Please design the long side of the frame that holds the HEPA filter in our ceiling unit and stands on the ceiling grid. Heights are from the top of the tees, distances from the unit's lengthwise centre line.

- Tees: 1,219 x 610 mm module; their edges lie at 286 mm, or 279.5 mm for the wide type.
- Cabinet wall: 1,205 mm long, from 296 to 297.5 mm, lower edge at height 1.5 mm. Sealant 3 mm thick goes between wall and frame.
- Guard: 1,192 x 582 x 1 mm, underside at 1.5 mm.
- Filter pack: 1,174 x 564 x 51 mm, underside at 16 mm. Liquid polyurethane is poured round it, 48 mm deep.
- Short sides: at 90 degrees.

The unit weighs 29.5 kg, and a fitter of 113 kg may kneel on it. The cleanroom is below. Stay inside the module. Yearly need: 6,000.

One section has to carry the wall, the guard and the pack, so I extrude it in 6063 and mitre the ends. It is anodised, because bare aluminium could shed oxide into the cleanroom.

The foot runs from 273 to 300 mm and covers the edge of either tee. The wall stands on it 10 mm outside the narrow tee's edge, so unit and fitter, (29.5 + 113) x 9.81 = 1,400 N, press straight down instead of bending the foot. A ramp outside the web leads the wall onto the toe.

Above the foot, a 1.5 mm slot takes the 1 mm guard and laps it by 3.5 mm. The ledge at 16 mm carries 8 mm of the pack's edge, and a 3 mm kerb centres the pack within 1 mm.

Web, ledge and pack form a trough 9.5 mm wide for the polyurethane. The web is 69 mm high and ends 5 mm above the pour.

The part in OpenSCAD (millimetres):

```openscad
// Long rail. z = 0 is the top of the tees; y = 0 is the web's outer face, 293 mm from the unit's lengthwise centre line, and y points inward.

$fn = 96;

SHEET = 1.5;
PLAY = 0.5;
FOOT_L = 1210;  // the filter frame's foot lies on 1 1/2 or 2 in tees and carries the walls
FOOT_W = 600;
TOE = 2.5;
LENGTH = FOOT_L - 2 * TOE;
WIDTH = FOOT_W - 2 * TOE;
RAIL_H = 69;
RAIL_FOOT = 20;
RAIL_RIB = 5.5;
RAIL_LEDGE = 19;
FRAME_GAP = 3;
FOOT_BEAD = 8;
FRAME_L = LENGTH - 2 * (SHEET + FRAME_GAP);
FRAME_W = WIDTH - 2 * (SHEET + FRAME_GAP);
PACK_Z = 16;
PACK_IN = 11;
PACK_PLAY = 1;
KERB_H = 3;
GUARD_T = 1;

eps = 1;
length = FRAME_L;
toe = (FRAME_W - FOOT_W) / 2;

// Web, foot and a rib for the guard, ledge and kerb for the pack; outside, a ramp leads the wall onto the toe.
module rail_section() {
    rib = SHEET + GUARD_T + PLAY;
    ledge = PACK_Z - SHEET;
    kerb = PACK_IN - PACK_PLAY;
    polygon([
        [toe, 0], [RAIL_FOOT, 0], [RAIL_FOOT, SHEET], [SHEET, SHEET],
        [SHEET, rib], [RAIL_RIB, rib], [RAIL_RIB, rib + SHEET], [SHEET, rib + SHEET],
        [SHEET, ledge], [RAIL_LEDGE, ledge], [RAIL_LEDGE, PACK_Z],
        [kerb, PACK_Z], [kerb, PACK_Z + KERB_H], [kerb - SHEET, PACK_Z + KERB_H], [kerb - SHEET, PACK_Z],
        [SHEET, PACK_Z], [SHEET, RAIL_H], [0, RAIL_H], [0, FOOT_BEAD], [-FRAME_GAP / 2, SHEET], [toe, SHEET]
    ]);
}

// Plan of the rail between its two 45 degree mitres.
module mitred_plan() {
    outer = toe - eps;
    inner = RAIL_FOOT + eps;
    polygon([
        [-length / 2 + outer, outer], [length / 2 - outer, outer],
        [length / 2 - inner, inner], [-length / 2 + inner, inner]
    ]);
}

intersection() {
    rotate([90, 0, 90])
        linear_extrude(height = 2 * length, center = true)
            rail_section();
    translate([0, 0, -eps])
        linear_extrude(height = RAIL_H + 2 * eps)
            mitred_plan();
}
```
